A slide's travel is ended by a lug that runs along a fixed rod between two elastic rings. Design the rod.

- Datum: the end plate's inner face, x = 0; the rod extends toward −x.
- End plate: 16 mm thick, with a recess 13 mm across and 2 mm deep. An M5 x 20 screw enters from the far side.
- Rings: 13 mm outside, 7.8 mm bore, 10 mm long. One must sit from x = −25.5 to −15.5, the other from −81.5 to −71.5, and neither may leave the rod.
- Lug: 9 mm thick with a 9 mm hole. It is fitted from the free end.
- A nut flange passes 7 mm from the rod's axis.
- Load: 1,300 N along the rod, either way.
- Clean, dry enclosure; 300 rods a year.

The rod must pass through the lug, yet give the inner ring a firm shoulder. I turn it from stainless 303, which cuts freely and needs only passivating.

The shank is 8 mm, so the rings grip it by 0.2 mm and the lug clears it by 0.5 mm all round. The foot is 12.9 mm across. It fills the plate's recess and stays 0.55 mm clear of the nut flange. It runs from x = 2 to −15.5, where its face backs the inner ring.

The outer ring ends flush with the rod. An M5 thread there, 12 mm deep, takes a flanged screw that holds the ring on. The foot has another M5 thread, 8 mm deep, for the plate's screw, which enters 6 mm. At 1,300 N an M5 screw sees 1,300 / 14.2 = 92 MPa.

Both ends are turned and tapped while the bar is stout; the shank is then turned against a centre.

The model, in FreeCAD:

```python
"""Stop rod."""

import FreeCAD as App
import Part
from FreeCAD import Vector

STROKE = 37  # the lug's free travel between the two rings
SMALL_CHAMFER = 0.3
MOUTH = 0.25
PITCH = {2: 0.4, 2.5: 0.45, 3: 0.5, 4: 0.7, 5: 0.8}
CORE = {3: 2.5, 4: 3.3, 5: 4.2}
SPARE_PITCHES = 2.5  # a blind hole is drilled this far past its thread
PLUS_X, MINUS_X = Vector(1, 0, 0), Vector(-1, 0, 0)
CARRIAGE_X = -48.5
BUFFER_D = 13
BUFFER_L = 10
ROD_D, FOOT_PLAY, FOOT_SUNK, FOOT_THREAD, ROD_THREAD = 8, 0.1, 2, 8, 12
LUG_T = 9
FOOT_X, ROD_END = (CARRIAGE_X + side * (STROKE / 2 + LUG_T / 2 + BUFFER_L) for side in (1, -1))


def drilled(d, thread):
    """Depth of the core hole under a blind thread."""
    return round(thread + SPARE_PITCHES * PITCH[d], 1)


def tapped(body, point, way, d, thread):
    """A blind metric thread in a face that looks the given way."""
    inward = way * -1
    mouth = d / 2 + MOUTH
    body = body.cut(Part.makeCone(mouth, 0, mouth, point, inward))
    body = body.cut(Part.makeCylinder(d / 2, thread, point, inward))
    return body.cut(Part.makeCylinder(CORE[d] / 2, drilled(d, thread), point, inward))


foot, r, c = (BUFFER_D - FOOT_PLAY) / 2, ROD_D / 2, SMALL_CHAMFER
rod = Part.makeCylinder(r, FOOT_X - ROD_END, Vector(ROD_END, 0, 0), PLUS_X)
stop = rod.fuse(Part.makeCylinder(foot, FOOT_SUNK - FOOT_X, Vector(FOOT_X, 0, 0), PLUS_X)).removeSplitter()

# both rims of the foot and the free end of the rod
rims = [
    e for e in stop.Edges
    if isinstance(e.Curve, Part.Circle)
    and (abs(e.Curve.Radius - foot) < 1e-4 or abs(e.Curve.Center.x - ROD_END) < 1e-4)
]
stop = stop.makeChamfer(c, rims)

stop = tapped(stop, Vector(FOOT_SUNK, 0, 0), PLUS_X, 5, FOOT_THREAD)
stop = tapped(stop, Vector(ROD_END, 0, 0), MINUS_X, 5, ROD_THREAD)

result = stop
Part.show(result)
```
